Inside a toy robot's body, a small gear motor stands upright in a pocket of boards. This piece closes the pocket on the side toward the falling coins.

All heights are from the motor's output shaft.
- Gearbox: 22.5 mm front to back, from 11.2 mm above to 26 mm below the shaft. On this side it has a flat face, a turning 5.4 mm shaft that stands out, and a peg 4 mm across and 2 mm high, 11 mm below the shaft.
- Front board and rear board, each 2.5 mm thick, with slots 10.2 x 2.7 mm centred 8 mm below the shaft in front and 13 mm below it behind. Screws 2.3 x 7 mm with 5 mm heads come through them from outside.
- The piece sets the distance between these boards: the gearbox must slip in, with at most 0.2 mm of play.
- Stall torque: 0.04 N m.
- Coins up to 27 mm fall past and must not lodge on top.

Yearly need: 20,000.

This plate is both a lid and a distance piece. Laser-cut 2.5 mm plywood gives its width directly: 22.6 mm between the shoulders, 0.1 mm more than the gearbox.

Each shoulder has a 10 mm tab, 2.3 mm long, with a 1.6 mm split for the screw. The tab ends below the outer face of its neighbour, so the screw draws the board against the shoulder.

A 4.2 mm hole takes the gearbox's peg. If the peg alone held the stall torque it would carry 0.04 N m / 11 mm = 3.6 N, spread over 4 x 2 mm of wood, about 0.5 MPa. The shaft's hole is 6 mm, 0.3 mm clear all round, so the plate does not compete with the shaft's own bearings.

The plate ends level with the gearbox's tail, 26 mm below the shaft. Its top stops 5.5 mm above the shaft, 5.7 mm under the gearbox's top, so it adds no ledge level with that top.

The model, in OpenSCAD:

```openscad
// Motor plate. The motor's shaft is at the origin.

$fn = 96;

PLY = 2.5;
SLOT_PLAY = 0.2;
TAB_OUT = PLY - 0.2;  // a tab ends below the face, so that the screw's head clamps the slotted board
CAGE_TAB = 10;
// the split that a screw bites into, and its depth behind the shoulder
SPLIT_W = 1.6;
SPLIT_DEPTH = 5;
CORNER_R = 1.5;
LEAD_IN = 0.3;
SCREW_HEAD_H = 1.4;
BASE_Z = SCREW_HEAD_H;  // heights named _Z count from the floor; the robot's base lies a screw head's height above it
GEARBOX_W = 22.5;
GEARBOX_TAIL = 26;
PEG_AT = 11;
PEG_D = 4;
POCKET_W = GEARBOX_W + 0.1;
MOTOR_Z = BASE_Z + 53;
MOTOR_HOLE_D = 6;
// the plate's front tab, and its top above the shaft, well under that of the gearbox
CAGE_Z = BASE_Z + 45;
MOTOR_PLATE_OVER = 5.5;
RETAINER_Z = BASE_Z + 40;
EPS = 0.01;

// Places its children on both side edges, with x pointing out of the plate.
module at_tabs() {
    translate([-POCKET_W / 2, CAGE_Z - MOTOR_Z]) rotate(180) children();
    translate([POCKET_W / 2, RETAINER_Z - MOTOR_Z]) children();
}

// A tab that points along x from the edge at x = 0; a screw bites into its split.
module tab(width, out = TAB_OUT) {
    polygon([
        [-EPS, -width / 2],
        [out - LEAD_IN, -width / 2],
        [out, LEAD_IN - width / 2],  // lead-in
        [out, width / 2 - LEAD_IN],
        [out - LEAD_IN, width / 2],
        [-EPS, width / 2]
    ]);
}

module split(out = TAB_OUT) {
    translate([-SPLIT_DEPTH, -SPLIT_W / 2])
        square([SPLIT_DEPTH + out + EPS, SPLIT_W]);
}

linear_extrude(PLY)
    difference() {
        union() {
            offset(r = CORNER_R) offset(delta = -CORNER_R)
                translate([-POCKET_W / 2, -GEARBOX_TAIL])
                    square([POCKET_W, GEARBOX_TAIL + MOTOR_PLATE_OVER]);
            at_tabs() tab(CAGE_TAB);
        }
        at_tabs() split();
        circle(d = MOTOR_HOLE_D);
        translate([0, -PEG_AT]) circle(d = PEG_D + SLOT_PLAY);  // for the gearbox's peg
    }
```
